A serving robot looks ahead through a depth camera and a lidar, and this bracket hangs both from the underside of a chassis plate. Datum: the camera's back face and that underside. The camera, 90 × 25 × 25 mm and 75 g, is held from behind by two M3 screws 45 mm apart, 37 mm below the plate. The lidar, 76 mm across and 190 g, stands with its base level with the underside, centred 25 mm behind the datum, and rises through a 79 mm hole. Its three M3 threads lie at x ±26, 35 mm back, and x 0, 53 mm back; its plug is at x 0, 37 mm back. Nuts in the plate take M4 screws at x ±48, 14 and 56 mm back. Both sensors must come out downward for service. A computer starts 115 mm behind the datum. 1,000 a year.

Two light sensors at right angles to each other ask for an angle, so this is one strip of 1.9 mm 5052 aluminium, laser-cut and bent once. Both sensors are then set to each other by one piece.

The foot lies flat under the plate and reaches 68 mm back, far enough to carry the lidar's rear screw and the rear plate screws. Since it lies under the lidar's base, four M4 screws release foot, lidar and camera together, downward. A 14 mm hole lets the lidar's plug through.

The leg hangs 50 mm, just past the camera's lower edge, with two 3.4 mm holes for its screws. The width of 116 mm leaves 10 mm from the centres of the plate screws to the edge; these screws have to stand clear of the lidar's hole. The two sensors weigh 265 g, so thin sheet is enough. The leg's lower corners are rounded to 4 mm.

CAD program (FreeCAD, mm):

```python
"""Camera bracket. Its foot is the lidar's seat."""

from math import sqrt

import FreeCAD as App
import Part
from FreeCAD import Vector

LIGHT = 1.9
HEAVY = 3.04
CLEAR = {3: 3.4, 4: 4.5, 5: 5.5, 6: 6.6, 8: 9}  # clearance holes, ISO 273 medium
CAMERA_Z = 168
FLOOR_Z = 40
POST_L = 165
TOP_Z = FLOOR_Z + POST_L + HEAVY
LIDAR_Y = -215
LIDAR_HOLES = [(-26, 10), (26, 10), (0, 28)]
LIDAR_PLUG = 12
CAMERA_BACK, CAMERA_HOLES, CAMERA_FOOT = -240, (-22.5, 22.5), 68
XY = App.Placement()
XZ = App.Placement(Vector(0, 0, 0), App.Rotation(Vector(1, 0, 0), 90))


def folded(length, foot, t, x):
    """Section of a bent sheet: the inside radius is one thickness."""
    def at(y, z):
        return Vector(x, y, z)

    outer = -2 * t + 2 * t * sqrt(0.5)
    inner = -2 * t + t * sqrt(0.5)
    edges = [
        Part.LineSegment(at(0, -foot), at(0, -2 * t)),
        Part.Arc(at(0, -2 * t), at(outer, outer), at(-2 * t, 0)),
        Part.LineSegment(at(-2 * t, 0), at(-length, 0)),
        Part.LineSegment(at(-length, 0), at(-length, -t)),
        Part.LineSegment(at(-length, -t), at(-2 * t, -t)),
        Part.Arc(at(-2 * t, -t), at(inner, inner), at(-t, -2 * t)),
        Part.LineSegment(at(-t, -2 * t), at(-t, -foot)),
        Part.LineSegment(at(-t, -foot), at(0, -foot)),
    ]
    return Part.Face(Part.Wire([e.toShape() for e in edges]))


def holes(shape, spots, d, z0=-10, z1=10, plane=XY):
    tools = []
    for x, y in spots:
        tool = Part.makeCylinder(d / 2, z1 - z0)
        tool.Placement = plane * App.Placement(Vector(x, y, z0), App.Rotation())
        tools.append(tool)
    return shape.cut(tools)


def shifted(spots, x, y):
    return [(a + x, b + y) for a, b in spots]


CAMERA_FEET = [(x, back) for x in (-48, 48) for back in (14, 56)]


def hanger(width, length, foot, feet, leg_holes, d):
    """An angle under the top plate: its leg hangs along -y with its face at z = 0."""
    angle = folded(length, foot, LIGHT, -width / 2).extrude(Vector(width, 0, 0))
    corners = [
        e for e in angle.Edges
        if abs(e.CenterOfMass.x) > width / 2 - 1e-4 and e.CenterOfMass.y < -length + 1e-4
    ]
    angle = angle.makeFillet(4, corners)
    angle = holes(angle, [(x, -back) for x, back in feet], CLEAR[4], plane=XZ)
    return holes(angle, [(x, z - TOP_Z + HEAVY) for x, z in leg_holes], d)


foot = [(x, CAMERA_BACK - y) for x, y in shifted(LIDAR_HOLES + [(0, LIDAR_PLUG)], 0, LIDAR_Y)]
bracket = hanger(116, 50, CAMERA_FOOT, CAMERA_FEET, [(x, CAMERA_Z) for x in CAMERA_HOLES], CLEAR[3])
bracket = holes(bracket, foot[:-1], CLEAR[3], plane=XZ)
bracket = holes(bracket, foot[-1:], 14, plane=XZ)

result = bracket
Part.show(result)
```
